Please design the top member of a welded steel door frame. Measure from the middle of the opening's top edge, at the frame's front.

The two side members stand with their inner faces 457 to either side. They are 146 deep with 51 wide faces front and back, each ending in an 11 return. From the front, their section has a 49 rabbet, a stop 16 proud, and a 40 rabbet at the back. Their faces end in 45 degree mitres, their rabbets end level with the datum, and their stops end 16 below it. Each has two upright tabs, 16 wide, 1.5 thick and 6 high, centred 24 and 126 behind the front and 457.75 from the middle.

The door's top edge passes 3 below the datum. A lintel carries the wall, whose opening ends 61 above. The frame stands outdoors and may be packed with mortar. We need 5,000 a year.

The side members set the section, so that faces, rabbets and stop run round the corner without a step. What remains is the sheet and the corner joint.

With no wall load to carry, 1.5 mm galvanised steel is enough. Mitres and slots are punched in the flat strip, which is then roll formed and painted with the welded frame. The length over the mitres is 1016.

The faces meet the side members at 45 degrees. The rabbet faces run on 12 mm past the opening at each end and rest on the side members' ends, so the head sits at its height before any weld is made. The lap is cut away next to the faces, where it would foul the mitre.

Four slots of 16.6 x 1.9 take the tabs. They leave 0.3 mm at each end and 0.2 on each side, enough to drop the head on by hand while still holding the corners for welding. The stop runs through above the side members' stops, which butt under it.

CAD program (CadQuery, mm):

```python
"""Head. The origin is at the middle of the opening's top edge, 2 behind the frame's front; y runs to the back and z up."""

import cadquery as cq

OPEN_W = 914
FACE = 51
FRAME_T, FRAME_DEPTH, INSET = 1.5, 146, 2
RABBET, BACK_RABBET, STOP, RETURN = 49, 40, 16, 11  # double-rabbet profile
CORNER, FRAME_BACK, FRAME_MID, STOP_Y = 2 * FRAME_T, FRAME_DEPTH - INSET, FRAME_DEPTH / 2 - INSET, RABBET - INSET
TIGHT = 1.3  # centre-line radius of the frame's bends, in thicknesses
TAB_W, TAB_H, TAB_YS, HEAD_LAP = 16, 6, (22, FRAME_BACK - 20), 12  # corner tabs
PLAY = 0.6  # in mortises and slots

w = OPEN_W / 2
h, back_stop = FRAME_T / 2, FRAME_BACK - BACK_RABBET

# centre line of the sheet, closed across the gap between the returns
points = [(FACE - h, h - INSET), (h, h - INSET), (h, STOP_Y + h), (h - STOP, STOP_Y + h),
          (h - STOP, back_stop - h), (h, back_stop - h), (h, FRAME_BACK - h), (FACE - h, FRAME_BACK - h)]
centre = cq.Wire.makePolygon([cq.Vector(0, y, z) for z, y in points], close=True)
centre = centre.fillet2D(TIGHT * FRAME_T, centre.Vertices())

# bent sheet, opened between the returns
sheet = (
    cq.Workplane("ZY")
    .newObject(centre.offset2D(h) + centre.offset2D(-h))
    .toPending()
    .extrude(w + FACE, both=True)
)
gap = cq.Workplane("XY", origin=(0, FRAME_MID, FACE)).box(
    2 * (w + FACE) + 2, FRAME_DEPTH - 2 * RETURN, 4 * FRAME_T
)

# mitred ends
end = [(w + HEAD_LAP, -STOP), (w + HEAD_LAP, CORNER), (w + CORNER, CORNER), (w + FACE - CORNER, FACE - CORNER),
       (w + FACE, FACE - CORNER), (w + FACE, FACE)]
outline = (
    cq.Workplane("XZ")
    .polyline(end + [(-x, z) for x, z in reversed(end)])
    .close()
    .extrude(FRAME_DEPTH, both=True)
)

# corner notches and tab mortises
notches = (
    cq.Workplane("XY", origin=(0, FRAME_MID, 0))
    .rarray(OPEN_W + 2 * HEAD_LAP, FRAME_DEPTH, 2, 2)
    .box(2 * (HEAD_LAP - CORNER), 3 * CORNER, 2 * CORNER)
)
mortises = (
    cq.Workplane("XY")
    .pushPoints([(side * (w + h), y) for y in TAB_YS for side in (-1, 1)])
    .box(FRAME_T + 0.4, TAB_W + PLAY, TAB_H)
)

result = sheet.cut(gap).intersect(outline).cut(notches).cut(mortises)
```
